As a humanoid robot bends its knee, a gap opens at the front between the covers of thigh and shin, and this guard has to hide the mechanism behind it through the first 45° of bend. Taking the knee's axis as datum, it is carried by the shin's front cover, whose inner face lies 68 mm in front and whose top edge is 38 mm below; the thigh's cover swings about the axis, with its lower front edge 27 mm below and 75 mm in front when the leg is straight. The frame inside reaches 59 mm from the axis, and the thigh's cover leaves 73 mm to the front and 70.5 mm to each side. It carries no load but the odd touch, and 100 a year are needed.

Whatever closes this gap has to stay clear while the thigh's cover swings past, so the upper part is an arc round the knee's axis, 63 mm inside and 65 mm outside. That leaves 4 mm to the frame and 8 mm to the thigh's front wall. The arc ends 30° above the axis, which covers the opening to about 50° of bend.

Below the axis the wall runs straight down, then steps forward to a strip 10 mm high that is bonded to the inside of the shin's cover. At 135 mm wide, the guard clears the thigh's side walls by 3 mm each.

The section is the same across the whole width. It is printed in PA12 with 2 mm walls, because 100 a year don't pay for a mould, and painted like the covers beside it.

CAD program (build123d, mm):

```python
"""Knee guard. Bonded on the shin's front cover; it shuts the gap as the knee bends."""

import math
from build123d import *

WALL = 2
KNEE_ROUND = 60
KNEE_GAP = 3
KNEE_GUARD = (67.5, 30)  # on the shin, behind the knee's gap: half width, degrees over the axis
SHIN_STEPS = [(143, 140, -38, -237), (137, 132, -237, -281), (131, 124, -281, -317)]  # width, depth, top, bottom


def polar(r, degrees):
    return r * math.cos(math.radians(degrees)), r * math.sin(math.radians(degrees))


def polygon(points, r=0):
    with BuildSketch() as sketch:
        with BuildLine():
            FilletPolyline(*points, radius=r, close=True) if r else Polyline(*points, close=True)
        make_face()
    return sketch.sketch


def disc(d, *centres):
    with BuildSketch() as sketch:
        with Locations(*(centres or [(0, 0)])):
            Circle(d / 2)
    return sketch.sketch


def panel(u0, u1, v0, v1, r=0):
    with BuildSketch() as sketch:
        with Locations(((u0 + u1) / 2, (v0 + v1) / 2)):
            RectangleRounded(abs(u1 - u0), abs(v1 - v0), r) if r else Rectangle(abs(u1 - u0), abs(v1 - v0))
    return sketch.sketch


def along_x(sketch, a, b, mode=Mode.ADD):
    """Extrudes a sketch in y, z from x = a to b."""
    return extrude(Plane.YZ.offset(a) * sketch, b - a, dir=(1, 0, 0), mode=mode)


(_, d, top, _), (half, over) = SHIN_STEPS[0], KNEE_GUARD
r, front = KNEE_ROUND + KNEE_GAP, WALL - d / 2
with BuildPart() as guard:
    arc = (disc(2 * (r + WALL)) - disc(2 * r)) & polygon([(0, 0), polar(2 * r, 180 - over), (-2 * r, 0)])
    along_x(arc + panel(-r - WALL, -r, top - WALL, 0) + panel(front, -r, top - WALL, top) + panel(front, front + WALL, top - 10, top), -half, half)

result = guard.part
```
